- Joins the right landing leg of a 7.2 kg camera drone to its frame.
- Datum: the aircraft's centreline, level with the lower deck's underside; x aft, y right, z up, in mm.
- Decks: the lower one's top face is at z 2, the middle one's underside at z 38. M3 bolts pass through both at (12, 42), (26, 42), (12, 55) and (26, 55). The lower deck also has 4 mm holes at (19, 41) and (19, 56).
- Beside the tube, from x -16 to 5.5, the middle deck's edge lies at y 53. Round the bolts, from x 7 to 32, it lies at y 61.
- Leg: a 22 mm aluminium tube. Its axis runs from (108.5, 178.5, -388) at the skid up to the tube's end at (-10, 67.7, 40.3).
- A 2 mm radio lead comes up inside the tube and goes on into the hull.
- Touchdown: about 330 N upward on the skid, at y 178.
- 60 a year.

The tube leans two ways at once while the decks are flat. Milling that from solid takes several set-ups, so at 60 a year I print it in PA12.

A 36 mm high lug fills the space between the decks and takes the four bolts. Two small tapered pegs underneath drop into the lower deck's holes and locate the piece before it is bolted.

The sleeve grips 75 mm of tube, because the touchdown, 93 mm further out, brings about 31 N m to its mouth. Its bore is 22.4 mm, which leaves room for glue. Outside it grows from 25 mm at the mouth to 28 mm. A 3.2 mm hole takes a screw into the tube. A shoulder stops the tube, and a 9 mm way carries on for the lead. The sleeve is cut flat at y 53.5 to pass the middle deck's edge.

I estimate 2.7 MPa per g in the lug and 4.5 at the deck's edge, so 42 MPa at 9.3 g, which is 330 N on each of the two legs. That is close to the nylon's strength and needs a drop test.

The model, in build123d:

```python
"""Leg socket right. The lower deck's underside, z 0 in the brief, lies at z 400 here; x and y are the same."""

from build123d import *

TUBE_D = 22
PLATE_T = 2
DECK_GAP = 36
BOTTOM_Z = 400
MIDDLE_Z = BOTTOM_Z + PLATE_T + DECK_GAP
M3_CLEAR = 3.4
DOWEL_D = 4
SEAT_GAP = 0.4
TEE_AT, SPLAY, RAKE = (108.5, 178.5, 12), 14.5, 15
SOCKET_D = 28
STRUT_S, SOCKET_S, SOCKET_TAPER = (12, 458), 383, 14
SOCKET_SCREW_S = 403
LEG_SCREW_CLEAR = 3.2
LEG_BOLTS, LEG_DOWELS = [(12, 42), (26, 42), (12, 55), (26, 55)], [(19, 41), (19, 56)]
LEG_LUG = [(-12, 72), (-6, 56), (8, 37.5), (30.5, 37.5), (30.5, 59), (19, 64), (12, 72), (6, 78)]
LOW = (Align.CENTER, Align.CENTER, Align.MIN)
CUT = Mode.SUBTRACT


def leg_frame(side):
    return Pos(TEE_AT[0], side * TEE_AT[1], TEE_AT[2]) * Rot(side * SPLAY, 0, 0)


def spot(frame, *point):
    return [round(v, 3) for v in (frame * Pos(*point)).position]


RAKED = Rot(0, -RAKE, 0)


def rod(d, a, b, mode=Mode.ADD):
    """A round boss, or with CUT a hole, from a to b."""
    run = Vector(b) - Vector(a)
    add(Solid.make_cylinder(d / 2, run.length, Plane(a, z_dir=run)), mode=mode)


def block(x0, x1, y0, y1, z0, z1, mode=Mode.ADD):
    add(Solid.make_box(abs(x1 - x0), abs(y1 - y0), abs(z1 - z0), Plane((min(x0, x1), min(y0, y1), min(z0, z1)))), mode=mode)


def holes(d, places, z0, z1):
    add([Solid.make_cylinder(d / 2, z1 - z0, Plane((x, y, z0))) for x, y in places], mode=CUT)


def outline(points, plane=Plane.XY, radius=0):
    """A closed sketch through the points, its corners rounded."""
    turn = sum(a[0] * b[1] - a[1] * b[0] for a, b in zip(points, [*points[1:], points[0]]))
    with BuildSketch(plane) as sketch:
        Polygon(*(points if turn > 0 else points[::-1]), align=None)
        if radius:
            fillet(sketch.vertices(), radius)
    return sketch.sketch


def turned(points, mode=Mode.ADD):
    """Revolves (radius, z) points about z."""
    revolve(outline(points, Plane.XZ), Axis.Z, mode=mode)


def profiled(points):
    """Revolves (diameter, z) points about z."""
    turned([(d / 2, z) for d, z in points])


side = 1

strut = leg_frame(side) * RAKED
with BuildPart() as sleeve:
    profiled([(0, SOCKET_S), (TUBE_D + 3, SOCKET_S), (SOCKET_D, SOCKET_S + SOCKET_TAPER), (SOCKET_D, 490), (0, 490)])
with BuildPart() as seat:  # with the way of the radio's lead
    bore = TUBE_D + SEAT_GAP
    profiled([(0, SOCKET_S), (bore + 1, SOCKET_S), (bore, SOCKET_S + 1), (bore, STRUT_S[1]), (9, STRUT_S[1]), (9, 490), (0, 490)])
with BuildPart() as socket:
    add(strut * sleeve.part)
    block(-40, 20, 0, side * 53.5, BOTTOM_Z, 480, CUT)
    block(-40, 20, 0, side * 90, 452, 480, CUT)
    extrude(outline([(x, side * y) for x, y in LEG_LUG], Plane.XY.offset(BOTTOM_Z + PLATE_T), 3), DECK_GAP)
    add(strut * seat.part, mode=CUT)
    rod(LEG_SCREW_CLEAR, spot(strut, 0, 0, SOCKET_SCREW_S), spot(strut, 0, SOCKET_D, SOCKET_SCREW_S), CUT)
    holes(M3_CLEAR, [(x, side * y) for x, y in LEG_BOLTS], BOTTOM_Z, MIDDLE_Z)
    for x, y in LEG_DOWELS:
        with Locations((x, side * y, BOTTOM_Z + 0.2)):
            Cone(DOWEL_D / 2 - 0.4, DOWEL_D / 2 - 0.1, PLATE_T - 0.2, align=LOW)

result = socket.part
```
